Tall plastic covers stand on each side of a robot's column, screwed down only at the foot. People will lean on them and pull at them, so the top needs a tie to the column.

- Datum: the column plate's outer face, midway between two M6 threads 24 mm apart, one above the other.
- The cover's two screw bosses end in an upright plane 22 mm behind the datum, square to the plate. They are 74 and 114 mm out from it, level with the datum. M4 screws come through them from the rear.
- The tie passes a slot in a neighbouring cover, 48 mm high. The slot's middle is level with the datum, and its rear end lies 24 mm behind it.
- Load: a pull of 100 N on the cover's top, 379 mm above its foot screws. The tie is 300 mm above them.
- One piece should serve left and right.
- 40 a year.

By the levers, 100 N at the top asks 100 × 379 / 300 = 126 N of the tie; I reckon with 130 N. The worst direction is fore and aft, which bends it.

The two faces to be joined stand square to each other, so an angle folded from 4 mm S235 fits both. The short leg lies on the column plate, with two 6.6 mm holes. The long leg runs 129 mm out in the plane of the bosses, with two M4 threads cut straight into the sheet. No nut then has to be held inside the closed cover.

The strip is 44 mm high, which leaves 2 mm above and below in the slot. Between the bend and the middle of the bosses are 90 mm: 130 N × 90 mm on a section of 117 mm³ gives 100 N/mm². When the cover is pulled forward, the short leg carries this bending on to its two holes, where only 82 mm³ are left: 130 N × 92 mm, from the middle of its sheet, gives 146 N/mm² there. That is the highest stress, and still under the steel's 235.

All holes lie evenly about the mid-height. Turned over, the same bracket fits the other side.

The model, in CadQuery:

```python
"""Bracket between a cover's top and the column. With the two screws at the cover's foot it makes a triangle: a pull of 100 N on the cover's top asks 130 N of it.
It is drawn for the left side, and serves the right one turned over. x points forward, y out from the column, z up; the brief's datum lies at (-119, 116, 0)."""

import cadquery as cq

CLEAR = {3: 3.4, 4: 4.5, 5: 5.5, 6: 6.6, 8: 9, 12: 13}
FOOT_Y = 100
PLATE_T = 8
COLUMN_Y = FOOT_Y + PLATE_T
COLUMN_OUT = COLUMN_Y + PLATE_T
BRACKET_X = -141
BRACKET_FOOT_X = -110
BRACKET_Y = 245
BRACKET_H = 44
BRACKET_T = 4
BRACKET_BOLTS, BRACKET_SCREWS_Y = [(-119, -12), (-119, 12)], (190, 230)

inside = COLUMN_OUT + BRACKET_T
bracket = (
    cq.Workplane("XY")
    .polyline([(BRACKET_X, COLUMN_OUT), (BRACKET_FOOT_X, COLUMN_OUT), (BRACKET_FOOT_X, inside), (BRACKET_X + BRACKET_T, inside),
               (BRACKET_X + BRACKET_T, BRACKET_Y), (BRACKET_X, BRACKET_Y)])
    .close()
    .extrude(BRACKET_H / 2, both=True)
    .edges("|Z").edges("<X and <Y").fillet(2 * BRACKET_T)
    .edges(cq.selectors.NearestToPointSelector((BRACKET_X + BRACKET_T, inside, 0))).fillet(BRACKET_T)
)
bolts = (
    cq.Workplane("XZ", origin=(0, inside, 0))
    .pushPoints(BRACKET_BOLTS)
    .circle(CLEAR[6] / 2)
    .extrude(BRACKET_T)
)
screws = (
    cq.Workplane("YZ", origin=(BRACKET_X, 0, 0))
    .pushPoints([(y, 0) for y in BRACKET_SCREWS_Y])
    .circle(4 / 2)
    .extrude(BRACKET_T)
)

result = bracket.cut(bolts).cut(screws)
```
